A vacuum pump's second stage needs an end plate that also carries the shaft's rear bearing and the oil pump. Positions are (x, y) from the shaft axis, y up; the motor is in front.
- Bore to close in front: 120 diameter, centred at (0, −9).
- Steel journal 24.96 diameter, 250 N. Behind it an eccentric, 20.94 diameter, 8 long, 2 mm throw, clockwise seen from the motor.
- Slider 5.92 × 7.92 × 18 along +x, with a 5 mm spring ending at x = 46.
- Flat lid behind, on M5 screws at (−13, 58), (−13, −42), (28, −22) and (28, 10); beside the plunger its edge is at x = 12, with the open case beyond; suction enters at (7.5, −54).
- Oil leaves in front at (0, 76). A 5 mm sprung ball must stop its return.
- Excess spills to the case at about 3 bar past a plunger 11.96 diameter, 12 long including a 0.8 long chamfer in front, 5 travel, with 24 N preload and 4.9 N/mm.
- Four M8 screws at (±54, −54) and (±54, 36); 6 mm dowels at (−38, 47) and (38, −65), driven from behind.
- Baffle on top at y = 88, on M4 screws at x = −52 and −22, 8 mm behind the plate's front face.
- 600 a year.

One grey iron casting can be end wall, bearing and pump housing, since iron runs well against an oiled steel journal. It is sand cast, then milled and ground on the running face.

I make it 30 mm thick: 8 mm for the oil pump and 22 mm for the bearing. After the lead-in and the oil hole the journal sees under 0.5 MPa.

The slider's slot and the oil grooves are all 8 mm deep and open to the rear, so one set-up mills them and the lid closes them. Suction lies below the slider and delivery above it. A branch takes delivered oil behind the slider, where it helps the spring.

A drilling from the top holds the ball on a 4 mm seat at y = 52. Below the seat it runs on into the bearing, which is therefore fed straight from the pump.

The plunger's 12 mm bore is 17 mm deep and the spill slot 14 mm. With the plunger's chamfer the slot opens after 2.2 mm: (24 + 11) N / 113 mm² = 3.1 bar.

The model, in CadQuery:

```python
"""Rear plate. z = 0 is its rear face, here called the underside; +z points to the motor."""

import math
import cadquery as cq

DRAFT = 1  # castings fall away from their parting
PITCH = {3: 0.5, 4: 0.7, 5: 0.8, 6: 1, 8: 1.25}
CLEAR = {3: 3.4, 4: 4.5, 5: 5.5, 6: 6.6, 8: 9}
LEAD_IN, LEAD_SLOPE = 1, math.tan(math.radians(30))  # at bearings, spigots and seal seats
BORE_D, ROTOR_D = 120, 102  # the stage's bore and its rotor
BORE_AT = (0, (ROTOR_D - BORE_D) / 2)
PLATE_T = 30
BODY_R, BODY_TOP = 69, 88
BODY = [(-65, -65, 11), (0, -65), (0, -74), (50, -74, 11), (65, -59, 11), (65, 46, 8), (14, BODY_TOP + 3, 8), (-65, BODY_TOP + 3, 3)]
BOLTS = [(-54, -54), (54, -54), (54, 36), (-54, 36)]
DOWELS = [(-38, 47), (38, -65)]
DOWEL_SLIP = 6.02
BEARING_D = 25
GALLERY = (0, 76)
WAY_D = 6
FEED_Z = 23
PLUG_D = 8
PLUG_PITCH = 1
PLUG_TAP = 11
BALL_SEAT_D = 4
PUMP_DEPTH = 8
SLIDER_W = 6
SLIDER_END = 46
GROOVE_W = 5
SUCTION, DELIVERY, DELIVERY_D, DELIVERY_DEPTH = (7.5, -54), (0, 19), 4.5, FEED_Z + 1
GROOVES = [(SUCTION, (SUCTION[0], -7)), ((SUCTION[0], 7), (SUCTION[0], DELIVERY[1])),
           (DELIVERY, (SLIDER_END - GROOVE_W / 2, DELIVERY[1])),
           ((SLIDER_END - GROOVE_W / 2, DELIVERY[1]), (SLIDER_END - GROOVE_W / 2, -5))]
CHECK_SEAT = 52
RELIEF_D = 12
RELIEF_DEPTH = 17
PLUNGER_BORE = 10
SPILL_END = (18, GALLERY[1])
SPILL_DEPTH = 14
LID_SCREWS = [(-13, 58), (-13, -42), (28, -22), (28, 10)]
BAFFLE_SCREWS_Y, BAFFLE_SCREW_Z = (-52, -22), 8

# Drilling planes, their normals pointing into the plate
UNDERSIDE = cq.Plane.XY()
TOP = cq.Plane.XZ(origin=(0, BODY_TOP, 0))


def holes(body, plane, points, d, depth):
    return body.cut(cq.Workplane(plane).pushPoints(points).circle(d / 2).extrude(depth))


def tapped(body, plane, points, d, depth):
    body = holes(body, plane, points, d, depth)
    return holes(body, plane, points, d - PITCH[d], depth + 2 * PITCH[d])


def plugged(body, plane, points, depth):
    body = holes(body, plane, points, PLUG_D, PLUG_TAP)
    return holes(body, plane, points, PLUG_D - PLUG_PITCH, depth)


def outline(corners):
    """A polygon of (u, v) corners; a third number rounds that corner."""
    shape = cq.Sketch().polygon([c[:2] for c in corners + corners[:1]])
    for u, v, radius in (c for c in corners if len(c) == 3):
        shape = shape.reset().vertices(cq.selectors.NearestToPointSelector((u, v, 0))).fillet(radius)
    return shape.reset()


def groove(body, a, b, width, depth):
    slot = (
        cq.Workplane("XY")
        .moveTo((a[0] + b[0]) / 2, (a[1] + b[1]) / 2)
        .slot2D(math.dist(a, b) + width, width, math.degrees(math.atan2(b[1] - a[1], b[0] - a[0])))
        .extrude(depth)
    )
    return body.cut(slot)


def body_casting(z0, z1):
    """The outside of a stator or plate, drafted both ways from its parting at mid-height."""
    parting = (z0 + z1) / 2
    section = (
        outline(BODY)
        .push([BORE_AT])
        .circle(BODY_R)
        .reset()
        .clean()
        .vertices()
        .filter(lambda v: abs(math.dist((v.X, v.Y), BORE_AT) - BODY_R) < 0.01 and abs(v.X) < BODY_R - 1)
        .fillet(6)
        .reset()
    )
    return (
        cq.Workplane("XY", origin=(0, 0, parting))
        .placeSketch(section)
        .extrude(z1 - parting, taper=DRAFT)
        .mirror("XY", (0, 0, parting), union=True)
    )


def plate(thickness, bolts=BOLTS, dowels=DOWELS):
    body = body_casting(0, thickness)
    body = body.cut(cq.Workplane(TOP).rect(4 * BODY_R, 4 * thickness).extrude(-20))
    body = holes(body, UNDERSIDE, bolts, CLEAR[8], thickness)
    return holes(body, UNDERSIDE, dowels, DOWEL_SLIP, thickness)


def oil_feed(body, z, floor=0):
    """Bearing, and a plugged drilling from the top, across the oil gallery, down to y = floor."""
    body = holes(body, UNDERSIDE, [(0, 0)], BEARING_D, PLATE_T)
    return plugged(body, TOP, [(0, z)], BODY_TOP - floor)


rear = plate(PLATE_T)
rear = oil_feed(rear, FEED_Z, CHECK_SEAT)
rear = rear.cut(
    cq.Workplane(
        obj=cq.Solid.makeCone(
            BEARING_D / 2, BEARING_D / 2 + LEAD_IN * LEAD_SLOPE, LEAD_IN, cq.Vector(0, 0, PLATE_T - LEAD_IN)
        )
    )
)
rear = holes(rear, cq.Plane.XZ(origin=(0, CHECK_SEAT, 0)), [(0, FEED_Z)], BALL_SEAT_D, CHECK_SEAT)
for d, depth in [(RELIEF_D, RELIEF_DEPTH), (PLUNGER_BORE, RELIEF_DEPTH + 1), (WAY_D, PLATE_T)]:
    rear = holes(rear, UNDERSIDE, [GALLERY], d, depth)
rear = holes(rear, UNDERSIDE, [DELIVERY], DELIVERY_D, DELIVERY_DEPTH)

# spill port, which also vents the plunger's back
rear = groove(rear, GALLERY, SPILL_END, GROOVE_W, SPILL_DEPTH)

# oil pump: the slider's slot, suction and delivery
rear = rear.cut(cq.Workplane("XY").box(SLIDER_END - 1, SLIDER_W, PUMP_DEPTH, centered=(False, True, False)))
for a, b in GROOVES:
    rear = groove(rear, a, b, GROOVE_W, PUMP_DEPTH)

rear = tapped(rear, UNDERSIDE, LID_SCREWS, 5, 10)
rear = tapped(rear, TOP, [(x, PLATE_T - BAFFLE_SCREW_Z) for x in BAFFLE_SCREWS_Y], 4, 10)

result = rear
```
